Each landing leg of a small quadcopter plugs into a holder under the body plate. The datum is the point where the leg's axis meets the plate's underside.

- The leg leans outwards by 23 degrees. It is a carbon tube, 16 ± 0.05 mm outside with a 1 mm wall. It ends 6 mm short of the datum, and a 2.7 mm hole crosses it 21.5 mm from the datum, parallel to the plate's edge.
- The plate is 2 mm thick. M3 screws come down through four holes, 30 mm apart along the edge and 26 mm across, centred 1 mm inboard.
- The plate ends 19 mm outboard. Screw heads hang below it 28 mm to either side.
- A bad landing brings 3.8 N m along the edge and 2.3 N m across it, plus 30 N upwards.
- Owners remove the leg by one screw, and undo the plate screws now and then.
- Damp, outdoor use; 4,000 a year.

A slanted seat on a flat flange would be slow to machine. At 4,000 a year it is moulded in PA6-GF30, parted in its middle plane, with one slide for the flange's face and one for the seat and slit.

The seat is 16.1 mm wide and 21 mm deep, down to a shoulder. One M2.5 screw crosses pads, barrel and leg. It pins the leg whatever the nylon does with time, and a slit 19 mm long on the inner side lets it press the barrel onto the tube. Head and nut are sunk 2.8 mm, which leaves a 1.15 mm floor backed by the tube.

The flange is 39 × 38 × 4.5 mm. Its holes are 4.5 mm, for brass inserts that stand repeated undoing. The worst one is pulled with 64 + 44 = 108 N, which needs a test. These holes are drilled in a jig after moulding, straight and without draft. A 2 mm rib joins flange and barrel on the outer side.

The part in CadQuery (millimetres):

```python
"""Leg socket."""

from math import cos, radians, sin, tan
import cadquery as cq

M3 = 3
M25, M25_CLEAR, M25_RECESS = 2.5, 2.7, 5.2
NUT = {M3: (5.5, 2.4, 4), M25: (5, 2, 2.75)}  # nylon-insert nut: across flats, height of the hexagon, height in all
NUT_PLAY = 0.15
INSERT_HOLE = 4.5
DRAFT = 1
LEG_D = 16
TUBE_WALL = 1
LEG_ANGLE = 23
LEG_Y = 48
LEAD_IN = 0.5
TUBE_PLAY = 0.1  # of the tubes in their seats, until the screws are tightened
FLANGE_L, FLANGE_W, FLANGE_T, FLANGE_CUT = 39, 38, 4.5, 3.5
FLANGE_Y, FLANGE_PITCH = 47, (30, 26)
FLANGE_ROUND = 2  # under the inner edge
BARREL_L, BARREL_W, BARREL_FLAT = 27, 20, 10.5
BARREL_NECK, BARREL_PAD_X, BARREL_PAD_W = 9.3, 12, 9
RIB_T, RIB_TOP, RIB_FOOT, RIB_DROP = 2, 17, 15.5, 12
ROOT_FILLET = 0.8  # between barrel and flange
SOCKET_STOP, SOCKET_WAY = 6, LEG_D - 2 * TUBE_WALL
PINCH_DEPTH = 21.5  # one screw through both pads and the leg pins it, and presses the slit barrel on it
PINCH_SEAT = 9.2  # its head and nut lie sunk in the pads, so that its tip passes the nut's nylon ring
SLIT_W, SLIT_L = 1.8, 19  # on the inner side
SLOPE = tan(radians(DRAFT))
ALONG_LEG = cq.Plane((0, 0, 0), (1, 0, 0), (0, sin(radians(LEG_ANGLE)), cos(radians(LEG_ANGLE))))  # in a socket: z up the leg, y inward


def grid(pitch_x, pitch_y, y=0):
    return [(i * pitch_x / 2, y + j * pitch_y / 2) for i in (-1, 1) for j in (-1, 1)]


def both_sides(half):
    """An outline from its half on +x, which starts and ends on the middle line."""
    return half + [(-x, y) for x, y in half[-2:0:-1]]


INSERTS = grid(*FLANGE_PITCH, LEG_Y - FLANGE_Y)


def socket_room():
    """The seat for the 16 mm leg, its shoulder, the way through and the slit."""
    seat = (LEG_D + TUBE_PLAY) / 2
    lengthwise = cq.Plane((0, 0, 0), (1, 0, 0), -ALONG_LEG.yDir)  # x across, y up the leg
    room = (
        cq.Workplane(lengthwise)
        .polyline([(0, -BARREL_L), (seat + LEAD_IN, -BARREL_L), (seat, LEAD_IN - BARREL_L), (seat, -SOCKET_STOP),
                   (SOCKET_WAY / 2, -SOCKET_STOP), (SOCKET_WAY / 2 - 2 * SOCKET_STOP * SLOPE, SOCKET_STOP), (0, SOCKET_STOP)])
        .close()
        .revolve(360, (0, 0, 0), (0, 1, 0))
    )
    slit_end = SLIT_W / 2 - SLIT_L * SLOPE
    slit = (
        cq.Workplane(lengthwise)
        .polyline([(-SLIT_W / 2, -BARREL_L), (SLIT_W / 2, -BARREL_L),
                   (slit_end, SLIT_L - BARREL_L), (-slit_end, SLIT_L - BARREL_L)])
        .close()
        .extrude(-LEG_D)
    )
    return room.union(slit)


def at_root(edge):
    """Whether an edge lies between the barrel and the underside of the flange."""
    c = edge.Center()
    return (-FLANGE_T <= c.z <= -FLANGE_T * 3 / 4
            and 0.1 < abs(c.x) < BARREL_PAD_X + 1 and abs(c.y) < BARREL_W * 3 / 4)


def socket_moulding():
    """Origin where the leg's axis meets the lower plate; the leg leans to -y. Drafted from the middle plane to both sides."""
    across = cq.Plane((0, 0, 0), ALONG_LEG.yDir, (1, 0, 0))  # x inward, y up the leg
    barrel = [(0, BARREL_W / 2 + BARREL_FLAT / 2 * SLOPE), (BARREL_FLAT / 2, BARREL_W / 2),
              (BARREL_NECK, BARREL_PAD_W / 2 + (BARREL_PAD_X - BARREL_NECK) * SLOPE), (BARREL_PAD_X, BARREL_PAD_W / 2)]
    end = cq.Sketch().rect(FLANGE_W, 2 * FLANGE_T).vertices(">X").fillet(FLANGE_ROUND).reset()
    flange = (
        cq.Workplane("YZ", origin=(0, LEG_Y - FLANGE_Y, 0))
        .placeSketch(end)
        .extrude(FLANGE_L / 2, both=True, taper=DRAFT)
    )
    corners = (
        cq.Workplane("XY")
        .pushPoints(grid(FLANGE_L, FLANGE_W, LEG_Y - FLANGE_Y))
        .polygon(4, 2 * FLANGE_CUT)
        .extrude(FLANGE_T, both=True)
    )
    tube = (
        cq.Workplane(ALONG_LEG)
        .workplane(offset=-BARREL_L)
        .polyline(both_sides([(x, -y) for x, y in barrel] + barrel[::-1]))
        .close()
        .extrude(BARREL_L + FLANGE_T)
    )
    above = cq.Workplane("XY").box(2 * FLANGE_L, 2 * FLANGE_W, FLANGE_L, centered=(True, True, False))
    socket = flange.cut(corners).union(tube).cut(above)
    socket = socket.edges().filter(at_root).fillet(ROOT_FILLET)

    rib = (
        cq.Workplane("YZ")
        .polyline([(-RIB_TOP, -FLANGE_T / 2), (-RIB_TOP, -FLANGE_T), (-RIB_FOOT, -RIB_DROP), (-BARREL_W / 2, -RIB_DROP),
                   (-BARREL_W / 2, -FLANGE_T / 2)])
        .close()
        .extrude(RIB_T / 2, both=True)
    )
    socket = socket.union(rib).cut(socket_room())

    sunk = BARREL_PAD_X - PINCH_SEAT
    flats = NUT[M25][0] + NUT_PLAY
    screw = (
        cq.Workplane(across)
        .center(0, -PINCH_DEPTH)
        .circle(M25_CLEAR / 2)
        .extrude(BARREL_PAD_X, both=True)
    )
    head = (
        cq.Workplane(across)
        .transformed(offset=(0, -PINCH_DEPTH, -PINCH_SEAT))
        .circle(M25_RECESS / 2)
        .workplane(offset=-sunk)
        .circle(M25_RECESS / 2 + sunk * SLOPE)
        .loft(ruled=True)
    )
    nut = (
        cq.Workplane(across)
        .transformed(offset=(0, -PINCH_DEPTH, PINCH_SEAT))
        .polygon(6, flats, circumscribed=True)
        .workplane(offset=sunk)
        .polygon(6, flats + 2 * sunk * SLOPE, circumscribed=True)
        .loft(ruled=True)
    )
    return socket.cut(screw).cut(head).cut(nut)


insert_holes = cq.Workplane("XY").pushPoints(INSERTS).circle(INSERT_HOLE / 2).extrude(-FLANGE_T)

result = socket_moulding().cut(insert_holes)
```
